A small toothed pulley is cut directly on an upright aluminium shaft. It has a fixed flange above the teeth and nothing below them, because the cutter and then the belt come in from that end. Design the lower flange, which is fitted once the belt is on.

Measure down from the lower end of the teeth. The shaft there is 9.54 mm across for 4.5 mm, then 8.3 mm. The teeth are 14.8 mm across their tips, and the belt's back runs at 9.1 mm radius. A motor's case stands 11.9 mm from the shaft's axis, starting 1 mm down, and a fixed plate lies 9 mm down. Only the belt's weight and sideways drift load the flange. The shaft reaches about 2,000 rpm, and nothing may work loose. Quantity: 1,500 a year.

The flange must stay put without a screw, so it is pressed on: a 9.5 mm reamed bore on the 9.54 mm seat. A disc alone would grip over less than 1.5 mm. A 12.5 mm hub below it stretches the grip to about 4 mm and keeps the disc square.

The disc is 19 mm across. That stands 0.4 mm outside the belt's back, so the belt can't climb over it, and leaves 2.4 mm to the motor's case. The part ends 4.5 mm above the fixed plate.

The belt's load is slight, but the press fit's isn't: 0.04 mm of interference stresses the hub's bore to about 265 MPa. 6061-T6 usually yields at about 275 MPa, but only about 240 MPa is guaranteed. In a weak bar the innermost 0.3 mm or so of the hub's 1.5 mm wall yields, and the rest stays elastic and keeps the grip. So it will do, but the fit mustn't be any tighter. It is turned, drilled and reamed from bar, parted off, and then faced on the belt's side, which is the only face that rubs. Edges have 0.3 mm chamfers, and the one in the bore leads the part onto its seat.

The part in CadQuery (millimetres):

```python
"""Belt flange, the way up it is fitted. Z = 0 is the hub's lower end; the disc's top, at Z = 4.5, meets the lower end of the teeth."""

import cadquery as cq

FLANGE_T = 1.5
BELT_FLANGE_D = 19
BELT_FLANGE_BORE = 9.5
BELT_FLANGE_HUB = 12.5
BELT_FLANGE_L = 4.5

SPACER_LEAD = 0.3

# disc, its lower rim chamfered before the hub joins it
disc = (
    cq.Workplane("XY")
    .workplane(offset=BELT_FLANGE_L - FLANGE_T)
    .circle(BELT_FLANGE_D / 2)
    .extrude(FLANGE_T)
    .faces("<Z")
    .edges()
    .chamfer(SPACER_LEAD)
)

hub = cq.Workplane("XY").circle(BELT_FLANGE_HUB / 2).extrude(BELT_FLANGE_L - FLANGE_T)

# bore, then the rims and bore mouths at both ends
result = (
    disc.union(hub)
    .faces("<Z")
    .workplane()
    .hole(BELT_FLANGE_BORE)
    .faces("<Z or >Z")
    .edges()
    .chamfer(SPACER_LEAD)
)
```
